Rear half of a robot link that joins two crossing joints. The same link is used twice in each arm, so 4,000 are needed a year. The datum is where the axes cross: y along one joint, x along the other, parting at z = 0.

- Joint seams: y = -192 and x = 0. The collars lie on the positive side of each. Neighbouring links are 110 mm across.
- At each seam it grips half of a drive collar, 103 mm across with flats 100 mm apart along z, 3 to 8 mm from the seam, with a 45° cone toward the seam.
- Either end may house a drive 88 mm long, with its wires. It is 85 mm thick to 70.5 mm from the seam, then 76 mm to 74 mm; behind that stands a cable bridge 61 mm across.
- The front half brings M4 screws at (±48.5, -177.5), (14.5, ±48.5), (56, 48.5), (120, 12), (68, -87), (-44.3, -116), and an M3 at (-15.5, -98.2). Its parting face is relieved by 0.2 mm at each collar's two screws.
- A brake key enters at (105, 48), across the parting.
- The next link swings ±101° about x, from where the two columns stand in line.
- 110 N m peak; indoors.

At 4,000 a year a hollow, curved shell pays for a die, so it is cast in A380, and only the parting, seam faces, grooves and holes are machined. Everything draws along z, with draft on bosses and inner walls.

Walls are 3 mm. Closed to a tube of 53.5 mm mean radius, they have a section modulus of about 27 cm³, so 110 N m gives 4 MPa. Strength leaves plenty in hand. The metal thickens into a band at each seam, where the collar grooves are cut. Their cone wedges the collar against the flat wall as the screws pull.

The column is cut back to 88 mm from the x axis at its middle; without that, the next link's column would strike it within the swing. A dome reaches 129 mm along x, over the drive and its wires.

Each screw has a boss with 7 mm of thread. Half of the trapezoid key opening lies in this shell, so it needs no slide. Its two ends, 5 and 3 mm deep, would drag on the die if they ran parallel to z, so they open toward the parting by 2°. That makes the opening 0.3 mm longer there. The front half's designer is asked for the same 2°, so that the edges meet.

CAD program (build123d, mm):

```python
"""Shoulder rear."""

import math
from bisect import bisect
from functools import cache
from itertools import accumulate, pairwise
from build123d import *

O = (0, 0, 0)
X = (1, 0, 0)
Y = (0, 1, 0)
Z = (0, 0, 1)


class Sizes:
    def __init__(self, **sizes):
        self.sizes = sizes

    def __getattr__(self, name):
        return self.sizes[name]


UPPER_ARM = 316
SHOULDER_SEAM = 192
SEAM_GAP = 0.4
ELBOW_SEAM = UPPER_ARM - SHOULDER_SEAM
SCREWS = {2: Sizes(head=3.8, key=1.5, clear=2.2, pitch=0.4), 2.5: Sizes(head=4.5, key=2, clear=2.7, pitch=0.45),
          3: Sizes(head=5.5, key=2.5, clear=3.4, pitch=0.5), 4: Sizes(head=7, key=3, clear=4.5, pitch=0.7),
          6: Sizes(head=10, key=5, clear=6.6, pitch=1), 8: Sizes(head=13, key=6, clear=9, pitch=1.25)}
WEDGE, GROOVE_PLAY = 5, 0.1  # a collar's groove widens in a 45 degree cone up to z = WEDGE, then runs straight to COLLAR_TO; its bottom stays clear
CLAMP_GAP = 0.2  # between two half shells at a collar: the cross screws wedge it against the groove's flat wall with 12 kN (M4)
COLLAR_FROM = 3
COLLAR_TO = 8
BAND = 11
CONE = WEDGE - GROOVE_PLAY - COLLAR_FROM
FRONT_BEARING = (20, 32, 7)
STAR = Sizes(root=18, tip=21.7, thick=2, spokes=6, hole=2.6, holes=14.5, hub=11.5, length=5.2, nose=0.4)
SHIELD = 7
SPACER = 5


def drive_sizes(**given):
    s = Sizes(**given)
    s.race = -COLLAR_FROM - s.bearing[2]  # back of the crossed roller bearing
    s.cup = s.race - 2  # seat of the flexspline
    s.gear = s.cup - s.gear_length  # back of the gear
    s.hub = s.gear - 3 - FRONT_BEARING[2]  # where the rotor's hub meets the front bearing
    s.stack = s.hub + s.overhang  # front of the stator's laminations
    s.star = s.stack - s.stack_length - s.star_gap
    s.shield = s.star - STAR.thick - 0.5
    s.board = s.shield - SHIELD - SPACER
    return s


LARGE = drive_sizes(
    tag="L", collar=51.5, flats=50, bore=48.5, body=42.5, bearing=(60, 76, 8), inner=32.5, outer=35, ring_circle=45, ring_screws=12,
    gear_size=25, gear_mean=75, gear_r=42.5, gear_length=17, spline=7, cup_r=31.5, hub_circle=16, hub_screw=4, hub_screws=12, recess=26, floor=2, boss=5,
    cam=6.3, cam_r=22.6, cam_recess=3.5, cam_circle=15, cam_screw=3, cam_screw_length=6, cam_flange=18.5, flange_thick=3.5, cam_pilot=11,
    shoulder=11.5, lip=14, grommet=4.5, motor_r=34.5, rotor_r=23, stack_length=18, winding=(25, 33.5), end_turns=3, overhang=1.5, star_gap=1.5,
    tie_circle=39, tie_screw=3, tie_length=50, ties=12, rim=44, spokes=16, spoke=2, board_r=38, gauge_r=33, gauge_circle=29.3,
    leads=30, clamp_screw=4, clamp_at=48.5, torque=75, peak=110, speed=150, motor_torque=1.15, amps=6, slip=1.1)
LINK_R = 55
WALL = 3
DRAFT = 1.5
SKIRT = 3
LEAN = 0.15
KEY_WAY = (6, 10, 6)  # length, and width at each end
KEY_DRAFT = 2  # on the opening's two ends, toward the parting
BOSS_GRIP, BLIND_BOSS, CLAMP_ROW, RELIEF_WIDTH = 7, 4.7, 14.5, 20
SHOULDER = Sizes(top=-88, slope=0.37, edge=25, neck=((10, -125, 0), (57, -25, 0), 37, 47), blends=(37, 12), throat=((-29, -64, 0), 32), dome=129, dome_edge=49,
                 unlock=(105, 48), unlock_angle=55)
ELBOW = Sizes(knee=-70, neck=(53, -29, 0), neck_r=34, swell=0.42, height=62, tip=50, tip_r=25, tip_angle=223, clear=56.5, rows=(18, 48),
              pad=(52.5, -91), pad_angle=55, pad_size=(40, 19))
HEAD = Sizes(r=45.5, waist=42.5, top=73, top_r=34, brow=(42, 32), hump=((5, 18, 0), (62, 41, 0), 32, 32), tilt=12, cap=37, keypad_bore=30, window=(13, 0), window_r=15, cap_screws=((-10, 0), (36, 0)))


def unit(x, y, z):
    size = math.sqrt(x * x + y * y + z * z) or 1
    return x / size, y / size, z / size


def polar(r, angle):
    return r * math.cos(math.radians(angle)), r * math.sin(math.radians(angle))


def flat(at, normal):
    """All that lies behind a plane."""
    n = unit(*normal)
    return lambda p: ((p[0] - at[0]) * n[0] + (p[1] - at[1]) * n[1] + (p[2] - at[2]) * n[2], n)


def rod(a, b, ra, rb, endless=False):
    """A cone from radius ra at a to rb at b, with ball ends."""
    length, u = math.dist(a, b), unit(*(q - p for p, q in zip(a, b)))
    taper = (rb - ra) / length
    lead = taper / math.sqrt(1 - taper * taper)

    def form(p):
        x, y, z = p[0] - a[0], p[1] - a[1], p[2] - a[2]
        t = x * u[0] + y * u[1] + z * u[2]
        t += lead * math.sqrt(max(x * x + y * y + z * z - t * t, 0))
        t = t if endless else min(max(t, 0), length)
        x, y, z = x - t * u[0], y - t * u[1], z - t * u[2]
        return math.sqrt(x * x + y * y + z * z) - ra - taper * t, unit(x, y, z)
    return form


def barrel(at, along, r):
    return rod(at, tuple(p + q for p, q in zip(at, along)), r, r, endless=True)


def upright(form, draft):
    """The form's outline at z = 0, drawn along z both ways with draft."""
    s, c = math.sin(math.radians(draft)), math.cos(math.radians(draft))

    def prism(p):
        d, n = form((p[0], p[1], 0))
        return d * c + abs(p[2]) * s, (n[0] * c, n[1] * c, math.copysign(s, p[2]))
    return prism


def outside(form):
    def rest(p):
        d, n = form(p)
        return -d, (-n[0], -n[1], -n[2])
    return rest


def joined(one, other, r):
    """Both forms, with a fillet of radius r where they meet."""
    def form(p):
        (d, m), (e, n) = one(p), other(p)
        c = max(m[0] * n[0] + m[1] * n[1] + m[2] * n[2], -0.8)
        a, b = r - d - c * (r - e), r - e - c * (r - d)
        if a <= 0 or b <= 0 or c > 0.99999:
            return (d, m) if d < e else (e, n)
        return r - math.sqrt(a * a + b * b + 2 * a * b * c) / (1 - c * c), unit(*(a * i + b * j for i, j in zip(m, n)))
    return form


def trimmed(one, other, r):
    """What both forms share, with its edge rounded to r."""
    return outside(joined(outside(one), outside(other), r))


def on_skin(form, start, way, depth=0.0):
    """Where a line from inside comes within depth of the skin."""
    t = 0
    for _ in range(80):
        p = (start[0] + t * way[0], start[1] + t * way[1], start[2] + t * way[2])
        d, n = form(p)
        if abs(d + depth) < 1e-4:
            break
        t += max(min(-(d + depth) / max(n[0] * way[0] + n[1] * way[1] + n[2] * way[2], 0.5), 10), -3)
    return p


def spaced(places, steps, count):
    """count places at equal distances, where steps are the distances between the given ones."""
    run, out = [0, *accumulate(steps)], []
    for k in range(count):
        s = run[-1] * k / (count - 1)
        i = min(bisect(run, s), len(steps)) - 1
        out.append(places[i] + (places[i + 1] - places[i]) * (s - run[i]) / steps[i])
    return out


@cache
def flowing(form, stations, depth=0.0, side=1, sections=40, points=23):
    """A loft through the form's sections, depth under its skin. A station is (x, y, first heading, last heading).
    side 1 or -1: the half above or below z = 0, reaching SKIRT past it. side 0: the half toward the first heading."""
    for _ in range(4):
        stations = [stations[0], *(tuple(p + (q - p) * f for p, q in zip(a, b)) for a, b in pairwise(stations) for f in (0.25, 0.75)), stations[-1]]

    def drafted(p):
        high = p[2] * side
        d, n = form((p[0], p[1], side * max(high, 0)))
        return d + LEAN * (1 - math.exp(-high / 6)), n

    def spot(s, turn):
        i = min(int(s), len(stations) - 2)
        x, y, first, last = (p + (q - p) * (s - i) for p, q in zip(stations[i], stations[i + 1]))
        a, b, (c, up) = polar(1, first), polar(1, last), polar(1, turn)
        if not side:
            return on_skin(form, (x, y, 0), (a[0] * up, a[1] * up, c), depth)
        way = (*((p + q + (p - q) * c) / 2 for p, q in zip(a, b)), side * up * math.dist(a, b) / 2)
        return on_skin(drafted, (x, y, -side * SKIRT), way, depth)

    places = [k * (len(stations) - 1) / 120 for k in range(121)]
    marks = [[spot(s, turn) for turn in range(0, 181, 45)] for s in places]
    turns, wires = range(0, 181, 4), []
    for s in spaced(places, [max(map(math.dist, a, b)) for a, b in pairwise(marks)], sections):
        steps = [math.dist(a, b) for a, b in pairwise(spot(s, turn) for turn in turns)]
        row = [Vector(spot(s, turn)) for turn in spaced(turns, steps, points)]
        wires.append(Wire([Edge.make_spline(row, parameters=list(range(points)))]))
    hull = Shell.make_loft(wires).face()
    arches = [min(hull.edges(), key=lambda edge: (edge @ 0.5 - wire @ 0.5).length) for wire in (wires[0], wires[-1])]
    sills = [Edge.make_line(arch @ 0, arch @ 1) for arch in arches]
    rails = [edge for edge in hull.edges() if edge not in arches]
    bottom = Face(Wire(rails + sills)) if side else Face.make_surface_from_curves(*rails)
    return Solid(Shell([hull, bottom, *(Face(Wire(end)) for end in zip(arches, sills))]))


def eased(points):
    """An outline of (r, z); a third number breaks that corner by so much."""
    out = []
    for before, p, after in zip(points[-1:] + points[:-1], points, points[1:] + points[:1]):
        if len(p) == 2:
            out.append(p)
        else:
            out += [tuple(a + (b - a) * p[2] / math.dist(p[:2], q[:2]) for a, b in zip(p[:2], q)) for q in (before, after)]
    return out


def section(points):
    with BuildSketch(Plane.XZ) as outline:
        Polygon(*eased(points), align=None)
    return outline.sketch


def turned(points):
    with BuildPart() as part:
        revolve(section(points), Axis.Z)
    return part.part


def ring(inner, outer, z0, z1):
    return turned([(inner, z0), (outer, z0), (outer, z1), (inner, z1)])


def post(r, z0, z1, draft=DRAFT):
    """A cone of radius r at z0 that widens toward z1."""
    return turned([(0, z0), (r, z0), (r + abs(z1 - z0) * math.tan(math.radians(draft)), z1), (0, z1)])


def block(x0, x1, y0, y1, z0, z1, draft=0.0):
    """A box; with draft it widens from z0 toward z1."""
    grow = abs(z1 - z0) * math.tan(math.radians(draft))
    if not grow:
        return Solid.make_box(x1 - x0, y1 - y0, abs(z1 - z0), Plane((x0, y0, min(z0, z1))))
    rims = [Wire.make_polygon([(x0 - g, y0 - g, z), (x1 + g, y0 - g, z), (x1 + g, y1 + g, z), (x0 - g, y1 + g, z)]) for z, g in ((z0, 0), (z1, grow))]
    return Solid.make_loft(rims, ruled=True)


def bores(places, d, z0, z1):
    return [Pos(x, y) * ring(0, d / 2, z0, z1) for x, y in places]


def tapped(places, d, z0, z1):
    """Blind threads from z0 to z1, with the tap drill going three pitches further."""
    pitch = SCREWS[d].pitch
    r, end = (d - pitch) / 2, z1 + math.copysign(3 * pitch, z1 - z0)
    return [Pos(x, y) * turned([(0, z0), (d / 2, z0), (d / 2, z1), (r, z1), (r, end), (0, end + math.copysign(0.36 * r, z1 - z0))]) for x, y in places]


def belt(*circles):
    """The outline drawn tight round circles (x, y, r), given anticlockwise."""
    pairs = list(zip(circles, circles[1:] + circles[:1]))
    normals = [math.degrees(math.atan2(b[1] - a[1], b[0] - a[0]) - math.acos((a[2] - b[2]) / math.dist(a[:2], b[:2]))) for a, b in pairs]
    rim = lambda c, angle: Vector(c[:2]) + Vector(polar(c[2], angle))
    edges = []
    for (a, b), start, end in zip(pairs, normals[-1:] + normals, normals):
        edges += [Edge.make_three_point_arc(rim(a, start), rim(a, start + (end - start) % 360 / 2), rim(a, end)), Edge.make_line(rim(a, end), rim(b, end))]
    return Face(Wire(edges))


def collar_outline(s, over=0):
    """A drive's collar: round, with two flats that clock it."""
    with BuildSketch() as outline:
        Circle(s.collar + over)
        Rectangle(3 * s.collar, 2 * (s.flats + over), mode=Mode.INTERSECT)
        fillet([v for v in outline.vertices() if abs(v.Y) > 1], 20 + over)
    return outline.sketch


def wedged(s, over, z0, z1):
    """A collar or its groove, from z0 at the cone's small end to z1."""
    with BuildPart() as collar:
        extrude(Pos(0, 0, z0) * collar_outline(s, over), z1 - z0)
        chamfer(collar.edges().group_by(Axis.Z)[0], COLLAR_FROM + CONE + over - z0)
    return collar.part


def shoulder_form():
    s = SHOULDER
    column = trimmed(barrel(O, Y, LINK_R), flat((0, s.top, 0), (-s.slope, 1, 0)), s.edge)
    dome = trimmed(barrel(O, X, LINK_R), flat((s.dome, 0, 0), X), s.dome_edge)
    neck = trimmed(joined(column, rod(*s.neck), s.blends[0]), upright(outside(barrel(s.throat[0], Z, s.throat[1])), 3), 22)
    return joined(neck, dome, s.blends[1])


def elbow_form(swell):
    """Column and neck of another link, the elbow; swell raises the neck toward its barrel."""
    knee = (0, ELBOW.knee, 0)
    plain = joined(rod((0, -2 * ELBOW_SEAM, 0), knee, LINK_R, LINK_R), rod(knee, ELBOW.neck, LINK_R, ELBOW.neck_r), 30)
    length, way = math.dist(knee, ELBOW.neck), unit(ELBOW.neck[0], ELBOW.neck[1] - ELBOW.knee, 0)

    def form(p):
        t = max((p[0] * way[0] + (p[1] - ELBOW.knee) * way[1]) / length + 0.2, 0)
        k = 1 + swell * t * t
        d, n = plain((p[0], p[1], p[2] / k))
        rise = n[2] * p[2] * 2 * swell * t / (length * k * k)
        n = (n[0] - rise * way[0], n[1] - rise * way[1], n[2] / k)
        return d / math.hypot(*n), unit(*n)
    return form


def seam(at, inward, across=Z):
    """A seam's plane: z points into the link, y along the way the halves close."""
    return Plane(at, Vector(across).cross(Vector(inward)), inward)


def level(x, y, heading=0):
    return x, y, heading, heading + 180


def both_sides(s, y, x=0):
    return [(x + way * s.clamp_at, y, s.clamp_screw) for way in (1, -1)]


SHOULDER_LINK = Sizes(
    forms=dict.fromkeys((1, -1), shoulder_form()), detail=(48, 21),
    stations=(level(0, -198), level(0, -150), level(10, -115, -18), level(42, -78, -12), level(60, -44, 17), level(50, -8, 43), level(20, 0, 66), level(-6, 0, 87)),
    seams=((seam((0, -SHOULDER_SEAM, 0), Y), LARGE), (seam(O, X), LARGE)),
    screws=(*both_sides(LARGE, CLAMP_ROW - SHOULDER_SEAM), (CLAMP_ROW, LARGE.clamp_at, 4), (CLAMP_ROW, -LARGE.clamp_at, 4),
            (56, LARGE.clamp_at, 4), (120, 12, 4), (68, -87, 4), (-15.5, -98.2, 3), (-44.3, -116, 4)), blind={})
ELBOW_LINK = Sizes(
    forms={1: elbow_form(ELBOW.swell), -1: elbow_form(0)}, detail=(26, 21),
    stations=(level(0, -130), level(0, -105, -4), level(8, -72, -26), level(32, -46, -44), level(60, -23, -47)),
    seams=((seam((0, -ELBOW_SEAM, 0), Y), LARGE),),
    screws=(*both_sides(LARGE, CLAMP_ROW - ELBOW_SEAM), (-32, -39, 4), (12, -15, 4), (58, -68, 4)), blind={1: (2, 3, 4)})


def parting(link):
    return SEAM_GAP if link is ELBOW_LINK else 0


def skin(link, side, depth=0):
    return flowing(link.forms[side], link.stations, depth, side, *link.detail)


@cache
def room(link, side):
    """The hollow of a half shell: less the thick band at each seam and the screw bosses, and with the bores through the bands."""
    hollow = skin(link, side, WALL)
    for plane, s in link.seams:
        half, depth = (s.bore + 6, BAND) if s.collar else (HEAD.r, WALL)
        hollow -= Plane(plane.origin, plane.z_dir.cross(Vector(Z)), Z) * block(-half, half, -15, depth, -side * 5, side * 65, DRAFT)
        groove = [(s.bore, COLLAR_FROM + 0.8), (s.bore + 1.2, (COLLAR_FROM + COLLAR_TO) / 2), (s.bore, COLLAR_TO - 0.8)] * (link is SHOULDER_LINK)
        hollow += plane * turned([(0, -12), (s.bore, -12), *groove, (s.bore, depth + 3), (0, depth + 3)])
    bosses = []
    for at, inset, d, blind in screw_places(link, side):
        r = BLIND_BOSS if blind else SCREWS[d].head / 2 + 2.1
        bosses.append(at * (webbed if r + 1.3 < inset < 13 else post)(r, -side * 5, side * 150, 1))
    return hollow - bosses


def webbed(r, z0, z1, draft):
    """A boss with a web toward the wall on its +x side."""
    return post(r, z0, z1, draft) + block(0, 14, -0.7 * r, 0.7 * r, z0, z1, draft)


def screw_places(link, side):
    """Each cross screw's frame, with x toward the nearest wall; its distance from the skin; its size; whether its hole is blind."""
    for k, (x, y, d) in enumerate(link.screws):
        depth, normal = link.forms[side]((x, y, 0))
        yield Pos(x, y) * Rot(0, 0, math.degrees(math.atan2(normal[1], normal[0]))), -depth, d, k in link.blind.get(side, ())


def wells(link, side):
    out = []
    for at, inset, d, blind in screw_places(link, side):
        r = SCREWS[d].head / 2 + 0.3
        well = post(r, parting(link) + side * BOSS_GRIP, side * 75, 1)
        if link in (SHOULDER_LINK, ELBOW_LINK) and (abs(inset - LINK_R + LARGE.clamp_at) < 0.01 or inset < r + 2):
            well += Pos(r + 0.7, 0) * post(2, side * (BOSS_GRIP + 5.5), side * 40, 1)  # a notch takes off the well's feather edge
        out += [at * well] * (not blind)
    return out


def seat(plane, s):
    """What the mill takes at a seam: the end face, and the groove for the drive's collar."""
    cuts = [ring(0, s.bore + 18 if s.collar else HEAD.r + 8, -20, SEAM_GAP)]
    if s.collar:
        cuts.append(wedged(s, GROOVE_PLAY, 1, COLLAR_TO))
    return [plane * cut for cut in cuts]


def clamp_reliefs(link):
    """The ends of the shallow slots that keep the parting open at each collar's two screws."""
    return [[plane.from_local_coords((way * s.clamp_at, 0, z)) for z in (-RELIEF_WIDTH / 2, CLAMP_ROW + RELIEF_WIDTH / 2)] for plane, s in link.seams if s.collar for way in (1, -1)]


def key_way(plane, depth, side):
    """One half shell's share of the trapezoid opening for the key that lifts a brake's bolt. It runs on past the parting, and its ends open that way."""
    length, wide, narrow = KEY_WAY
    lean = math.tan(math.radians(KEY_DRAFT))
    corners = ((-length - 2 * wide * lean, side * wide), (length + (narrow + wide) * lean, side * wide), (length, -side * narrow), (-length, -side * wide))  # the plane's y is -z
    return plane * Solid.make_loft([Wire.make_polygon([(x * grow / 2, y * grow / 2, z) for x, y in corners]) for z, grow in ((-depth, 0.95), (depth, 1.1))], ruled=True)


def shoulder_casting(side):
    unlock = key_way(Plane((*SHOULDER.unlock, 0), (*polar(1, SHOULDER.unlock_angle - 90), 0), (*polar(1, SHOULDER.unlock_angle), 0)), 6, side)
    return Sizes(outer=skin(SHOULDER_LINK, side), room=room(SHOULDER_LINK, side) + unlock, pockets=wells(SHOULDER_LINK, side))


link = SHOULDER_LINK
side = -1
casting = shoulder_casting(-1)
heads = False

holes = [hole for k, (x, y, d) in enumerate(link.screws) for hole in (
    tapped([(x, y)], d, 0, side * (BOSS_GRIP + 1)) if k in link.blind.get(side, ()) else bores([(x, y)], SCREWS[d].clear if heads else d, -side, side * (BOSS_GRIP + 1)))]
with BuildPart() as shell:
    add(casting.outer)
    add(casting.room, mode=Mode.SUBTRACT)
    add(block(-300, 300, -300, 300, parting(link), -side * 100), mode=Mode.SUBTRACT)
    for cuts in (casting.pockets, *(seat(*end) for end in link.seams), holes):
        if cuts:
            add(cuts, mode=Mode.SUBTRACT)
    for ends in clamp_reliefs(link) * heads:
        extrude(Pos(0, 0, parting(link) + side * CLAMP_GAP) * belt(*((p.X, p.Y, RELIEF_WIDTH / 2) for p in ends)), 2, dir=(0, 0, -side), mode=Mode.SUBTRACT)

result = shell.part
```
